- The flexible gear of a 30:1 strain wave reducer; it carries torque out to a housing and link. 1,500 a year.
- z = 0 is the link's flat face.
- Mates with a fixed ring of 62 internal teeth, module 0.127: tips 7.68, roots 7.92 mm, 25° flanks, z = 4.0 to 6.3.
- Inside, a 7.196 mm bearing at z = 4.3 to 6.3 bends it 0.09 mm out and in at z = 5.3, twice per turn, at 10,000 rpm.
- Housing: underside z = 0.8, with a 16.6 mm pilot bore 0.45 deep. On a 19 mm circle, three M1.2 threads (15, 135, 255°) and a 0.8 mm dowel (75°).
- Twelve M1.6 positions on a 19.4 mm circle, from 0°, pass between housing and link.
- A fixed ring lies between barrel and housing: bore 8 mm, underside z = 1.3.
- Torque 0.08 N m rated, 0.15 at starts, 0.25 in rare knocks.

Two waves and 30:1 call for 60 teeth. Their tips are 7.66 mm across, so the unbent gear slips inside the ring's 7.68 mm.

Fatigue sets the rest. The barrel and diaphragm are 0.06 mm thick and the band under the teeth 0.09. Thin teeth leave wide roots with a 0.1 mm radius, and the roots are polished. At 0.25 N m the barrel's shear is 250 / (2π × 3.63² × 0.06) = 50 MPa.

The barrel cones as it bends, with less wave lower down, so the tips taper by 0.05 mm over the lower 1.2 mm of their 1.8 mm face.

The diaphragm spreads outward under the fixed ring, 0.1 mm below it and 1.14 mm above the link. It ends in a 22 mm rim, 0.8 thick, with a spigot for the housing.

The material is 42CrMo4 at 42 to 44 HRC before cutting, since a later quench would warp it. Teeth are shaped from the open end, since the rim would stop a broach, while the barrel is still thick on the inside; then it is bored thin.

CAD program (CadQuery, mm):

```python
"""Flexspline."""

import math
import cadquery as cq

OUTER_D = 22
RIM_H = 0.8
HOUSING_H = 3.5
STEP_H = 0.4
FLANGE_H = 1.6
HOUSING_TOP = RIM_H + HOUSING_H
RING_TOP = HOUSING_TOP + STEP_H
TOP = RING_TOP + FLANGE_H
EDGE = 0.1  # edge breaks and lead-ins
RIM_PILOT_D = 16.6
RIM_PILOT_H = 0.4
PILOT_PLAY = 0.005  # off each spigot's diameter; spigot and bore are ground
PILOT_ROOT_R = 0.05  # the wheel's corner, which the bore's chamfer clears
BOLTS = 6
BOLT_CLEAR_D = 1.7
HOUSING_PCD = 19.4
SCREWS = 3
SCREW_CLEAR_D = 1.3
RIM_PCD = 19
RIM_SCREW_ANGLE = 15
HEAD_SINK_D = 2.1
DOWEL_CLEAR_D = 0.85
RIM_DOWEL_ANGLE = 75
MODULE = 0.127  # 200 diametral pitch
PRESSURE_ANGLE = 25  # the slope of a tooth's path as it enters
FLEX_TEETH = 60
TOOTH_T = 0.08  # flexspline, on the pitch circle, just under its tips: thin, to leave wide roots that bend evenly
ROOT_R = 0.1  # nearly a full round, against fatigue
WAVE_ANGLE = 110  # the cam's long axis
FLEX_BORE = 7.2
FLEX_LEAD = 0.03  # chamfer in the mouth
FLEX_ROOT_D = 7.38
FLEX_TIP_D = 7.66
FLEX_TOP = TOP - 0.2
FLEX_FACE = 1.8
TEETH_Z = FLEX_TOP - FLEX_FACE
TIP_RELIEF = 0.05  # off the tips at their lower ends, where the coning barrel has less wave to pass them by
TIP_RELIEF_H = 1.2
TEETH_RUN_OUT = 0.4
BAND_Z = TEETH_Z - TEETH_RUN_OUT
WALL = 0.06  # barrel and diaphragm, 0.8% of the pitch circle
BARREL_D = FLEX_BORE + 2 * WALL
KNEE_R = 0.5
DIAPHRAGM_Z = RIM_H + RIM_PILOT_H
KNEE_Z = DIAPHRAGM_Z + KNEE_R
DIAPHRAGM_D = 15.2
OVER = (180, 0, 0)


def polar(r, angle):
    return r * math.cos(math.radians(angle)), r * math.sin(math.radians(angle))


def flank(r):
    """Half the thickness of an involute flexspline tooth at radius r, in degrees."""
    pressure = math.radians(PRESSURE_ANGLE)
    at_r = math.acos(MODULE * FLEX_TEETH / 2 * math.cos(pressure) / r)
    return math.degrees(TOOTH_T / (MODULE * FLEX_TEETH) + math.tan(pressure) - pressure - math.tan(at_r) + at_r)


def flex_space():
    """A tooth space of the flexspline, on +x: two involute flanks, blended into a land on the root circle."""
    root, end = FLEX_ROOT_D / 2, FLEX_TIP_D / 2 + 0.02  # the flanks run on past the turned tips
    left, right = ([polar(r, side * (180 / FLEX_TEETH - flank(r))) for r in (root, (root + end) / 2, end)] for side in (1, -1))
    return (
        cq.Workplane("XY", origin=(0, 0, BAND_Z))
        .moveTo(*right[0])
        .threePointArc(right[1], right[2])
        .lineTo(*left[2])
        .threePointArc(left[1], left[0])
        .threePointArc((root, 0), right[0])
        .close()
        .extrude(TOP - BAND_Z)
        .edges("|Z")
        .edges("<X")
        .fillet(ROOT_R)
    )


# Drawn round and free, as it is made. Fitted, it takes the outer race's oval: its teeth then stand up to 0.1 deep in the
# circular spline's on the long axis, and clear their tips by as much on the short one
bore, barrel, tip, recess = FLEX_BORE / 2, BARREL_D / 2, FLEX_TIP_D / 2, DIAPHRAGM_D / 2
pilot, under = (RIM_PILOT_D - PILOT_PLAY) / 2, DIAPHRAGM_Z - WALL
space = flex_space().val()

# Diaphragm, rim with its spigot, knee, barrel and band
hat = (
    cq.Workplane("XZ")
    .moveTo(barrel + KNEE_R, under)
    .lineTo(recess - KNEE_R, under)
    .tangentArcPoint((recess, under - KNEE_R), relative=False)
    .lineTo(recess, EDGE)
    .lineTo(recess + EDGE, 0)
    .lineTo(OUTER_D / 2 - EDGE, 0)
    .lineTo(OUTER_D / 2, EDGE)
    .lineTo(OUTER_D / 2, RIM_H)
    .lineTo(pilot + PILOT_ROOT_R, RIM_H)
    .tangentArcPoint((pilot, RIM_H + PILOT_ROOT_R), relative=False)
    .lineTo(pilot, DIAPHRAGM_Z - EDGE)
    .lineTo(pilot - EDGE, DIAPHRAGM_Z)
    .lineTo(barrel + KNEE_R, DIAPHRAGM_Z)
    .tangentArcPoint((barrel, KNEE_Z), relative=False)
    .lineTo(barrel, BAND_Z)
    .lineTo(tip - TIP_RELIEF, TEETH_Z)
    .lineTo(tip, TEETH_Z + TIP_RELIEF_H)
    .lineTo(tip, FLEX_TOP - EDGE)
    .lineTo(tip - EDGE, FLEX_TOP)
    .lineTo(bore + FLEX_LEAD, FLEX_TOP)
    .lineTo(bore, FLEX_TOP - FLEX_LEAD)
    .lineTo(bore, KNEE_Z)
    .tangentArcPoint((barrel + KNEE_R, under), relative=False)
    .close()
    .revolve(360, (0, 0), (0, 1))
)
spaces = (
    cq.Workplane("XY")
    .polarArray(0, WAVE_ANGLE + 180 / FLEX_TEETH, 360, FLEX_TEETH)
    .eachpoint(lambda loc: space.moved(loc))
)
hat = hat.cut(spaces)

# A hole under each of the housing's, the dowel's and the screws'
rim_top = cq.Workplane("XY", origin=(0, 0, RIM_H))
hat = (
    hat.copyWorkplane(rim_top)
    .polarArray(HOUSING_PCD / 2, 0, 360, 2 * BOLTS)
    .hole(BOLT_CLEAR_D)
    .copyWorkplane(rim_top)
    .pushPoints([polar(RIM_PCD / 2, RIM_DOWEL_ANGLE)])
    .hole(DOWEL_CLEAR_D)
    .copyWorkplane(cq.Workplane("XY").transformed(rotate=OVER))
    .polarArray(RIM_PCD / 2, -RIM_SCREW_ANGLE, 360, SCREWS)  # seen from below
    .cskHole(SCREW_CLEAR_D, HEAD_SINK_D, 90)
)

result = hat
```
